Design the cross beam that lets two front castors follow an uneven floor. Take the pivot axis as datum; it runs fore and aft, 100 mm above the floor. The beam is welded to a steel hub tube of 48 mm diameter on that axis. At 220 mm to each side it is welded to a steel pad, 135 mm along the beam, 110 across and 12 thick, whose underside lies 28 mm above the axis. Each castor pushes up with 3.1 kN in a hard stop, and its wheel may trail 35 mm in any direction. The beam swings ±3° and must then land on floor ribs, 8 mm thick, 100 mm from the axis, with tops 38 mm below it. The pivot's foot fills the middle 110 mm up to 48 mm below the axis. A tray hangs 86 mm above the axis. We build 300 a year.

The bending lies in one upright plane, so a single 25 mm S355 plate does it, laser-cut and bored 48.1 for the hub. The worst section is where the beam steps up over a pad, 152 mm out. With the wheel trailing outward the lever is 103 mm, so 3.1 kN gives 320 N m. The plate is 33 mm deep there, which makes 70 MPa. A wheel trailing fore or aft bends it less, but twists it with 110 N m, about 24 MPa of shear. At the hub it is 84 mm deep, and less the bore it sees 33 MPa. The top drops to 42 mm over the pivot and peaks at 73, which at full swing rises to about 82, under the tray. The lower edge has two faces cut at 3°, so the beam lands flat on the ribs, not on a corner. At 42 mm below the axis the middle clears the pivot's foot by 3 mm at full swing. Outline corners are rounded 16 mm, except at the pads' notches.

CAD program (CadQuery, mm):

```python
"""Castor beam. The pivot axis is z, and y points up. FLOOR is the top of the robot's base plate, 40 above the ground."""

import math
import cadquery as cq

SHEET = 2
RUNNING = 0.05
SKIN_LOW = 30
BASE_Z = SKIN_LOW + SHEET
BASE_T = 8
FLOOR = BASE_Z + BASE_T
RIB_Y, RIB_H = 100, 22
WHEEL_D = 200
AXLE_Z = WHEEL_D / 2
BEAM_CASTOR_Y = 220
SWING = 3
ARM_T = 25
ARM_DROP = 42
PAD_T = 12
WELD_GAP = 0.5
BEAM_NECK = 33
BEAM_WAIST = 42
HUB_D = 48
HUB_SEAT = HUB_D + 2 * RUNNING  # bored in the beam
SEAT = (110, 88, 88)
CASTOR_H = 128
CASTOR_PLATE = (110, 135, 5)

CASTOR_PAD_Z = CASTOR_H - AXLE_Z


def landing(x, z=FLOOR):
    """A point of a stop's face, that far from the pivot; at the end of the swing the face lies flat on the height z above the ground."""
    return x, (z - AXLE_Z + abs(x) * math.sin(math.radians(SWING))) / math.cos(math.radians(SWING))


edge, top = BEAM_CASTOR_Y - CASTOR_PLATE[1] / 2 - WELD_GAP, CASTOR_PAD_Z + PAD_T
belly = [(SEAT[0] / 2, -ARM_DROP), *(landing(x, FLOOR + RIB_H) for x in (RIB_Y - 15, RIB_Y + 24)), (RIB_Y + 24, CASTOR_PAD_Z - 2)]  # it stops on the floor ribs
notch = [(edge, CASTOR_PAD_Z), (edge, top), (BEAM_CASTOR_Y + 40, top), (BEAM_CASTOR_Y + 40, top + 12)]
spine = [(edge + 15, top + BEAM_NECK), (edge - 40, top + BEAM_NECK), (45, BEAM_WAIST)]
half = belly + notch + spine
beam = (
    cq.Workplane("XY")
    .polyline(half + [(-x, y) for x, y in half[::-1]])
    .close()
    .extrude(ARM_T / 2, both=True)
    .edges("|Z")
    .filter(lambda e: all(math.dist((abs(e.Center().x), e.Center().y), point) > 0.01 for point in notch))
    .fillet(16)
    .faces(">Z")
    .workplane(origin=(0, 0, 0))
    .hole(HUB_SEAT)
)

result = beam
```
